Design the top of a cart's middle shelf. It holds tools, and when the washer tub above is emptied it also leads the sludge into a bin below. Datum: shelf centre, at the top of its supporting frame.

- Carry 150 N of tools, and stop them rolling off.
- Up to 3.2 L/min of dirty cleaner falls on the centre. It must not run over the edge, even if the shelf fills to the brim.
- All liquid leaves within 20 mm of the centre, above the bin. Nothing thicker than 6 mm may drop through.
- The frame below measures 675.8 x 396.2 mm outside. Its flat flanges, 15 mm wide, run round the edge and carry this part.
- The space inside the flanges is free to 25 mm below the datum.
- The cart's legs stand at both ends, 687.8 mm apart.
- Mildly alkaline cleaner.
- Yearly need: 4,000.

Liquid has to find the middle by itself, so the floor slopes from all four sides to a 40 mm square flat, 6 mm lower. The slope starts 20 mm in from the edge. That leaves a level border for the frame's 15 mm flanges to be welded to.

Seven 5.5 mm holes pierce the flat, one in the middle and six round it at 10 mm radius. Brim-full, about 19 mm of liquid stands over them, and they pass 166 mm² x 0.61 m/s x 0.62 = 3.8 L/min. That is more than the 3.2 L/min coming in. The holes are also too small for anything 6 mm thick.

A 14 mm lip all round keeps tools and liquid on the shelf.

The pan is pressed from 0.91 mm DC01: one stroke forms lip and dish together, and the holes are pierced afterwards. Folding couldn't make the dish, and would leave four open corners to seal. The frame carries the edge, and the whole shelf is powder coated after welding.

The part in CadQuery (millimetres):

```python
"""Shelf pan."""

from math import cos, radians, sin
import cadquery as cq

GA20 = 0.91
TUBE = 22.225
LEG_X = 355
LEG_Y = 187
INNER_X = LEG_X - TUBE / 2
OUTER_Y = LEG_Y + TUBE / 2
SPACER = 6
PAN_H, PAN_CORNER, PAN_EDGE = 14, 5, 3  # round corners
DISH, DISH_MARGIN, DISH_FLAT, DRAIN_HOLE, DRAIN_CIRCLE = 6, 20, 40, 5.5, 10
SHELF_X = INNER_X - SPACER


def drawn(length, width, height, corner, edge, t):
    """A drawn pan, floor on z = 0."""
    outside, inside = (
        cq.Workplane("XY")
        .box(length - 2 * inset, width - 2 * inset, height - inset, centered=(True, True, False))
        .edges("|Z")
        .fillet(corner - inset)
        .faces("<Z")
        .edges()
        .fillet(edge - inset)
        .translate((0, 0, inset))
        for inset in (0, t)
    )
    return outside.cut(inside)


def dished(pan):
    """Sinks the shelf's floor from four sides towards its middle."""
    outside, inside = (
        cq.Workplane("XY", origin=(0, 0, z))
        .rect(2 * (SHELF_X - DISH_MARGIN), 2 * (OUTER_Y - DISH_MARGIN))
        .workplane(offset=-DISH)
        .rect(DISH_FLAT, DISH_FLAT)
        .loft(ruled=True)
        for z in (0, GA20)
    )
    return pan.union(outside).cut(inside)


DRAIN_HOLES = [(0, 0)] + [(DRAIN_CIRCLE * cos(radians(a)), DRAIN_CIRCLE * sin(radians(a))) for a in range(0, 360, 60)]

pan = dished(drawn(2 * SHELF_X, 2 * OUTER_Y, PAN_H, PAN_CORNER, PAN_EDGE, GA20))

result = pan.copyWorkplane(cq.Workplane("XY")).pushPoints(DRAIN_HOLES).hole(DRAIN_HOLE)
```
